The lead of a mini servo bends sharply where it leaves the housing and gets tugged when the plug is pulled. Design the piece that protects it there. Datum: lead axis at the wall's outer face, x outward, mm.

- Lead: three cores of Ø1.1, side by side.
- Wall: 0.9 thick, with a slot 4.5 wide at the axis, opening upward by 1° a side. The slot's floor is 1.05 below the axis.
- A tongue closes the slot from above. The piece is set under it first, and both go down the slot together; the tongue's end is 0.8 thick and comes to rest 1.05 above the axis.
- Inside, a circuit board lies 2.85 below the axis, and two screw bosses, one on each side of the slot, leave 5.48 between them.
- The piece must stay put without glue and let the lead flex outside.
- 200,000 a year.

A soft piece can be held by squeezing it, so no glue or clip is needed. The boot is injection moulded in TPE, with a side core for the lead.

Its neck is 4.5 × 2.4 mm. The slot leaves 1.05 + 1.05 = 2.1 mm of height, so the tongue compresses it by 0.3 mm. The neck is 1.0 mm long, 0.1 mm more than the wall's thickness. A flange of 5.2 × 3.6 mm on each side stops it sliding in or out, and the flanges' facing edges are bevelled to lead onto wall and tongue. The inner flange clears the board by 2.85 − 1.8 = 1.05 mm, and each screw boss by (5.48 − 5.2) / 2 = 0.14 mm.

The hole is 3.3 × 1.0 mm and grips the 1.1 mm cores. Outside, the nose is 5.4 mm long and tapers to 4 × 1.7 mm, so it grows more flexible toward the tip and spreads the bend.

CAD program (CadQuery, mm):

```python
"""Boot. Strain relief; x = 0 is the outer face of the case's end wall."""

import cadquery as cq

WALL = 0.9
LEAD_IN = 0.3
CORE_D = 1.1
BOOT_L, BOOT_TIP_W, BOOT_TIP_H, BOOT_R = 5.4, 4, 1.7, 0.4
NECK_W, NECK_H, NECK_L = 4.5, 2.4, WALL + 0.1
FLANGE_W, FLANGE_H, FLANGE_T = 5.2, 3.6, 0.7
LEAD_SQUEEZE = 0.1


def lead_way():
    """The boot's hole, at its inner end; it grips the flat lead."""
    return (
        cq.Workplane("YZ")
        .workplane(offset=-NECK_L - FLANGE_T)
        .slot2D(3 * CORE_D, CORE_D - LEAD_SQUEEZE)
    )


root = cq.Sketch().rect(NECK_W, NECK_H).vertices().fillet(BOOT_R).reset()
tip = cq.Sketch().rect(BOOT_TIP_W, BOOT_TIP_H).vertices().fillet(BOOT_R).reset()
boot = cq.Workplane("YZ").placeSketch(root, tip.moved(cq.Location((0, 0, BOOT_L)))).loft()

# The neck lies in the wall's slot, between two flanges that open toward wall and tongue
neck = cq.Workplane("YZ").rect(NECK_W, NECK_H).extrude(-NECK_L)
flange = (
    cq.Workplane("YZ")
    .rect(FLANGE_W, FLANGE_H)
    .extrude(FLANGE_T)
    .edges("|X")
    .fillet(BOOT_R)
)
opening = (
    cq.Workplane("XZ", origin=(0, 0, FLANGE_H / 2))
    .polyline([(-NECK_L - LEAD_IN, 0), (-NECK_L, -LEAD_IN), (0, -LEAD_IN), (LEAD_IN, 0)])
    .close()
    .extrude(FLANGE_W / 2, both=True)
)
boot = (
    boot.union(neck)
    .union(flange)
    .union(flange.translate((-NECK_L - FLANGE_T, 0, 0)))
    .cut(opening)
    .cut(opening.mirror("XY"))
    .cut(lead_way().extrude(BOOT_L + NECK_L + FLANGE_T))
)

result = boot
```
